- The key that a pilot presses, sometimes in gloves, to wake a drone battery's charge display.
- Datum: the switch board's outer face; the axis is the push switch's centre.
- Switch: 2.5 mm high, pressed along the axis.
- The battery's end cap has a triangular opening, point down, 7.5 mm from centre to corner. Inside it a collar of 10 mm to the corners ends 4.4 mm above the board. Both are measured before the corners are rounded.
- The cap's outer surface slopes: about 21 mm above the board at the opening's top edge, about 13 mm at its lower point.
- The key must be findable by touch, must not fall out, and must not press the switch at rest.
- Dust, grass, sun, 0 to 40 °C.
- 4,000 a year.

Silicone lets one piece be key, spring and retainer, and it stands sun and cold. It is pressed in a mould that opens along the key's axis.

Measured to the corners before rounding, the key is a triangle of 7 mm, so it runs free in the 7.5 mm opening. Its face follows the sloping cap and stands 0.8 mm proud, where a finger finds it. At the foot a skirt of 11 mm to the corners stands on the board. It is 4.4 mm high, so the collar holds it down and the key can't come out.

The skirt's hollow is 9 mm to the corners, and its roof round the key is 0.4 mm thick. The key's own underside lies 3 mm above the board. A 2.4 mm nib under it ends at 2.75 mm, 0.25 mm clear of the switch, so the switch is free at rest. With a 10.5 mm skirt, an 8.2 mm hollow and a 1.4 mm roof, the key would be too stiff. The web beside it would be 0.6 mm wide and 1.4 mm thick, so it would shear instead of flexing. With a shear modulus of 0.8 MPa and about 33 mm of web round the key, the 0.25 mm to the switch would take 0.8 × 33 × 1.4 × 0.25 / 0.6, about 15 N. The skirt's own give might halve that, but the soft key would still be squashed about flush with the cap before the switch closed.

The 9 mm hollow gives a web 1 mm wide, which can flex at 0.4 mm thick, and the 11 mm skirt leaves a 1 mm wall round it. Even in shear alone, it takes only 0.8 × 35 × 0.4 × 0.25 / 1, or 2.8 N, to reach the switch. The hollow can't be as wide as the 10 mm collar, which would then bear on the web alone and could push the nib onto the switch. The pressing force still has to be tested.

The model, in CadQuery:

```python
"""Battery button. A rubber key: its skirt stands on the switch board over the push switch, and its face follows the battery's end cap, which is the craft's tail.

Drawn in the craft's frame: y points aft, along the key's axis, and z up from the seam between the craft's shells.
The board's outer face lies at y = 109.6, and the key's axis at x = 0, z = -18.5."""

import math
import cadquery as cq

DRAFT = 1.5
HULL_ROWS = [(-110, 2.5, 2, 0, 3), (-109.3, 7, 5.5, 0, 9), (-107.5, 12, 9.5, 0, 16), (-104.5, 16.8, 13.5, 0, 23), (-100, 21.6, 17.6, 0.2, 29.5), (-93, 26.6, 22, 0.6, 35.3),
             (-83, 31.6, 26.4, 1.4, 39.2), (-70, 36.2, 30.4, 2.6, 40.7), (-53, 40.6, 33.6, 4, 41.1), (-32, 44.2, 36, 5.4, 41.6), (-8, 46.4, 37, 6.4, 43.2), (18, 47, 36.4, 6.8, 44.6),
             (44, 45.6, 34.6, 6.4, 45), (68, 42.6, 31.8, 5, 45), (88, 39, 28.8, 3.2, 45), (104, 35.2, 25.6, 1.6, 43.6), (116, 31, 22, 0.6, 33.5), (125, 26.2, 18, 0, 22),
             (132, 20.2, 13.4, 0, 13.5), (136.5, 14, 9.2, 0, 8.4), (139, 8, 5.2, 0, 4.6), (140, 3, 2, 0, 2)]
GAUGE = (40, 30, 1.2)
GAUGE_Y = 108.4
BUTTON_Z = -18.5
BUTTON_R = 7
BUTTON_SKIRT = 4.4
BUTTON_WEB = 0.4  # the skirt's roof round the key, thin enough to flex
PLUNGER = 2.75  # over the board: 0.25 clear of a PTS810 switch


def crown(y, half, high, power):
    """Half a section at y, standing on the seam: a superellipse with this power, which leans in by the draft."""
    lean = min(math.tan(math.radians(DRAFT)) * 1.5 * abs(high), 0.3 * half)
    fine = []
    for k in range(201):
        u = math.copysign(abs(math.cos(k * math.pi / 200)) ** (2 / power), 100 - k)
        v = math.sin(k * math.pi / 200) ** (2 / power) if 0 < k < 200 else 0
        fine.append(cq.Vector(-(half - lean * v) * u, y, high * v))
    run, count = [0], 24
    for a, b in zip(fine, fine[1:]):
        run.append(run[-1] + (b - a).Length)
    points = [fine[0]]
    for k in range(1, count):
        s = run[-1] * k / count
        i = max(j for j in range(200) if run[j] <= s)
        points.append(fine[i] + (fine[i + 1] - fine[i]) * ((s - run[i]) / (run[i + 1] - run[i])))
    points.append(fine[-1])
    ways = [cq.Vector(lean, 0, way * high).normalized() * (run[-1] / count) for way in (1, -1)]
    curve = cq.Edge.makeSpline(points, tangents=ways, parameters=list(range(count + 1)), scale=False)
    return cq.Wire.assembleEdges([curve, cq.Edge.makeLine(fine[-1], fine[0])])


def inset(rows, wall):
    """Rows (station, sizes ...) moved in by a wall, square to their slope."""
    near = [(rows[max(k - 1, 0)], rows[min(k + 1, len(rows) - 1)]) for k in range(len(rows))]
    return [(r[0], *(r[i] - wall * math.hypot(1, (b[i] - a[i]) / (b[0] - a[0])) for i in range(1, len(r)))) for r, (a, b) in zip(rows, near)]


def hull_skin(wall):
    """The body from nose to tail, below the seam, moved in by a wall."""
    rows = inset([(y, half, down) for y, half, _, _, down in HULL_ROWS], wall)
    nose, tail = HULL_ROWS[0][0], HULL_ROWS[-1][0]
    rows = [(nose + wall, 2.5, 3), *(r for r in rows if nose + wall + 0.5 < r[0] < tail - wall - 0.5), (tail - wall, 3, 2)]
    return cq.Workplane(obj=cq.Solid.makeLoft([crown(y, half, -down, 3.6) for y, half, down in rows]))


def along_y(y):
    """A workplane across the key's axis at y, whose z points aft, and whose x down."""
    return cq.Workplane(cq.Plane(origin=(0, y, BUTTON_Z), xDir=(0, 0, -1), normal=(0, 1, 0)))


def triangle(radius, y0, y1):
    """The button's outline, pointing down, from y0 to y1."""
    return along_y(y0).polygon(3, 2 * radius).extrude(y1 - y0).edges("|Y").fillet(radius / 5)


foot = GAUGE_Y + GAUGE[2]
result = (
    triangle(BUTTON_R + 4, foot, foot + BUTTON_SKIRT)
    .cut(triangle(BUTTON_R + 2, foot, foot + BUTTON_SKIRT - BUTTON_WEB))
    .union(triangle(BUTTON_R, foot + PLUNGER + 0.25, 135).intersect(hull_skin(-0.8)))  # hangs in the web
    .union(along_y(foot + PLUNGER).circle(2.4 / 2).extrude(0.25))
)
```
